The head of our release plunger seats in a gold-coated test mass and grips it with 70 N. Only gold may touch the mass.

Take as zero the plane where the supporting sleeve's front cone (90 degrees, anodised titanium) measures 8.5 mm; it narrows to 5.7 mm at 1.4 mm. Behind zero the sleeve has an M8.5 x 0.5 thread back to -5.9 mm, and it widens again behind -7.1 mm.

The mass's recess is a 90-degree cone, 8 mm across at 0.9 mm, running into a 6 mm bore with a flat floor at 4.7 mm. Don't touch that floor. A moving pin does so through your piece: a 2.2 mm stem up to 2.5 mm, then 0.8 mm across to 4.7 mm. It must run free.

The head may be 12 mm across. It must be removable while setting up, then locked. High vacuum, non-magnetic, light. Ten a year.

The grip should pass straight from the mass into the sleeve. I give the cap a 90-degree cone outside and a matching one inside. The wall between them is only about 0.4 mm at its thinnest, but the sleeve's cone backs it.

The outer cone runs from 10 mm down to about 5.5 mm. A rounded dome then enters the recess's bore and ends in a 1.2 mm face, 0.1 mm short of the floor. A 1 mm hole lets the pin through with 0.1 mm all round, and a 3.5 mm cavity behind it clears the stem.

Titanium grade 2 is light and non-magnetic. The inside is turned first, then the outside. The cap is polished and sputtered with gold, and the anodised sleeve prevents galling on the thread.

A plain skirt guides the cap onto the thread. A notch in its edge, 5.5 mm wide and 1.2 mm deep, takes a hook key, and a 0.6 mm hole takes the drop of epoxy that locks it.

The part in FreeCAD (millimetres):

```python
"""Nose cap. It lies along X, nose forward, with the origin in the middle of its rear face; the brief's zero is at x = 6.5 (CAP_CONE_X)."""

from math import radians, sin, tan
import FreeCAD as App
import Part
from FreeCAD import Vector

LENGTH, DIAMETER = 74, 10
EDGE = 0.1
RELIEF_W, RELIEF_OVER = 1.5, 0.1  # thread reliefs, and how far inner ones exceed the thread
COLLAR_END = 55
PLUG_L = 7
SOCKET_L = 3
CHIP_L = 2
CHIPS = 8
END_PLATE_L = 1
STACK_L = CHIPS * CHIP_L + 2 * END_PLATE_L
SEAT_DEPTH = 0.5
TAIL_L, LUG_L, NECK_L, BODY_L = 11, 2, 3, 8
PIN_L = TAIL_L + LUG_L + NECK_L + BODY_L
SPACER_L = 2.8
FLANGE_L = 3
DISC_FITTED = 0.4
GUIDE_T = 0.5
SHIM_T = 0.5  # a shim inside the sleeve, ground on fitting so that the pin stands proud as it should
LIP_D, LIP_T = 3.5, 0.7
CAP_THREAD_D = 8.5  # M8.5 x 0.5
SLEEVE_CONE_L = 1.4  # 90 degree cone that centres the cap
END_GAP = 0.1  # between the cap's inner floor and the sleeve's front end, so that the cones seat first
CAP_X = 62.8
TIP_PROUD = 0.1  # the pin's crown stands out at rest too: the cone takes the grab in the mass's recess, with the tip 4 um short of its floor
CAP_BARREL_L, CAP_CONE_L = 6.4, 2.4  # the 90 degree cone seats in the test mass
DOME_D, DOME_L, NOSE_D = 4.8, 1.4, 1.2
DOME_ROOT_R, DOME_R = 0.8, 1
SKIRT_L = 1.6  # plain mouth ahead of the thread
CAVITY_L, DRILL_POINT, PIN_HOLE_D = 1, 118, 1
NOTCH_W, NOTCH_L = 5.5, 1.2  # for a hook key
LOCK_HOLE_D, LOCK_HOLE_X = 0.6, 1  # takes a drop of epoxy
PIN_X = PLUG_L - SOCKET_L
BACKUP_X = PIN_X + PIN_L - SEAT_DEPTH
SPACER_X = BACKUP_X + STACK_L - SEAT_DEPTH
MAIN_X = SPACER_X + SPACER_L - SEAT_DEPTH
TIP_X = MAIN_X + STACK_L - SEAT_DEPTH
PACK_X = TIP_X + FLANGE_L
GUIDE_X = PACK_X + DISC_FITTED
FRONT_DISCS_X = GUIDE_X + GUIDE_T
SHIM_X = FRONT_DISCS_X + 2 * DISC_FITTED
LIP_X = SHIM_X + SHIM_T
SLEEVE_L = LIP_X + LIP_T - COLLAR_END
CAP_L = LENGTH - TIP_PROUD - CAP_X
CAP_CONE_X = COLLAR_END + SLEEVE_L - SLEEVE_CONE_L - CAP_X
CAP_FLOOR_X = CAP_CONE_X + SLEEVE_CONE_L + END_GAP
CAP_FLOOR_D = CAP_THREAD_D - 2 * (SLEEVE_CONE_L + END_GAP)
CAVITY_POINT_L = LIP_D / 2 / tan(radians(DRILL_POINT / 2))


def outline(*corners):
    """A closed half section through corners (x, diameter), or (x, diameter, radius) where one is rounded. Profiles run from rear to front."""
    points = [Vector(x, d / 2, 0) for x, d, *_ in corners]
    bends = []  # each corner's point, or the start, middle and end of its arc
    for i, (x, d, *radius) in enumerate(corners):
        p = points[i]
        if radius:
            r = radius[0]
            back = (points[i - 1] - p).normalize()
            ahead = (points[(i + 1) % len(points)] - p).normalize()
            inward = (back + ahead).normalize()
            half = back.getAngle(ahead) / 2
            bends.append([p + back * (r / tan(half)), p + inward * (r / sin(half) - r), p + ahead * (r / tan(half))])
        else:
            bends.append([p])
    edges = []
    for i, bend in enumerate(bends):
        edges.append(Part.LineSegment(bends[i - 1][-1], bend[0]).toShape())
        if len(bend) == 3:
            edges.append(Part.Arc(*bend).toShape())
    return Part.Face(Part.Wire(edges))


CAP_PROFILE = [
    (0, DIAMETER - 2 * EDGE), (EDGE, DIAMETER), (CAP_BARREL_L, DIAMETER),
    (CAP_BARREL_L + CAP_CONE_L, DIAMETER - 2 * CAP_CONE_L, DOME_ROOT_R), (CAP_L - DOME_L, DOME_D, DOME_R), (CAP_L, NOSE_D),
]
CAP_INSIDE = [
    (0, CAP_THREAD_D + RELIEF_OVER + 2 * EDGE), (EDGE, CAP_THREAD_D + RELIEF_OVER), (SKIRT_L, CAP_THREAD_D + RELIEF_OVER),
    (SKIRT_L, CAP_THREAD_D), (CAP_CONE_X - RELIEF_W, CAP_THREAD_D), (CAP_CONE_X - RELIEF_W, CAP_THREAD_D + RELIEF_OVER),
    (CAP_CONE_X, CAP_THREAD_D + RELIEF_OVER), (CAP_CONE_X, CAP_THREAD_D), (CAP_FLOOR_X, CAP_FLOOR_D), (CAP_FLOOR_X, LIP_D),
    (CAP_FLOOR_X + CAVITY_L, LIP_D), (CAP_FLOOR_X + CAVITY_L + CAVITY_POINT_L, 0),
]

X_AXIS = Vector(1, 0, 0)

cap = outline((0, 0), *CAP_PROFILE, (CAP_L, 0)).revolve(Vector(0, 0, 0), X_AXIS, 360)
cap = cap.cut(outline((0, 0), *CAP_INSIDE).revolve(Vector(0, 0, 0), X_AXIS, 360))
cap = cap.cut(Part.makeCylinder(PIN_HOLE_D / 2, CAP_L + 1, Vector(0, 0, 0), X_AXIS))
cap = cap.cut(Part.makeBox(NOTCH_L, NOTCH_W, DIAMETER, Vector(0, -NOTCH_W / 2, 0)))
cap = cap.cut(Part.makeCylinder(LOCK_HOLE_D / 2, DIAMETER, Vector(LOCK_HOLE_X, 0, 0), Vector(0, 0, -1)))

result = cap
Part.show(result)
```
